A round cover closes the cable room in the foot of a robot's lower arm. Something has to seal it.

- Cover: flat steel, 176 mm across and 3 mm thick, with six M5 screws on a 162 mm circle, the first at 90°.
- Seat: a milled flat ring in the casting, from about 147 mm inside to 178 mm outside. Its threads are blind.
- Cables pass through the middle.
- The joint meets hose water outside and traces of grease inside, and has to reach IP65.
- It is opened whenever the cables are changed.
- Quantity: 300 a year.

Grease on one side and water on the other point to NBR. A flat ring die-cut from 3 mm sheet is enough, since both faces are flat and the cover is screwed down all round.

The outside follows the cover, 176 mm. The opening is 148 mm, just wider than the casting's, so that no rubber hangs into the cable room. The 162 mm screw circle then runs down the middle of a 14 mm band, and each 5.5 mm hole keeps 4.25 mm of rubber on both sides. The inner strip seals the room, also past the screws.

Tightened to 2.4 mm, the sheet is squeezed by 20 %. That takes up small unevenness in a 3 mm cover between screws 81 mm apart.

CAD program (CadQuery, mm):

```python
"""Hub gasket."""

import cadquery as cq

CLEARANCE = {3: 3.4, 4: 4.5, 5: 5.5, 6: 6.6, 8: 9, 10: 11, 12: 13.5, 16: 18}
GASKET_CUT = 3
HUB_COVER_DIAMETER, HUB_COVER_CIRCLE, HUB_OPENING = 176, 162, 148

result = (
    cq.Workplane("XY")
    .circle(HUB_COVER_DIAMETER / 2)
    .circle(HUB_OPENING / 2)
    .extrude(GASKET_CUT)
    .cut(
        cq.Workplane("XY")
        .polarArray(HUB_COVER_CIRCLE / 2, 90, 360, 6)
        .circle(CLEARANCE[5] / 2)
        .extrude(GASKET_CUT)
    )
)
```
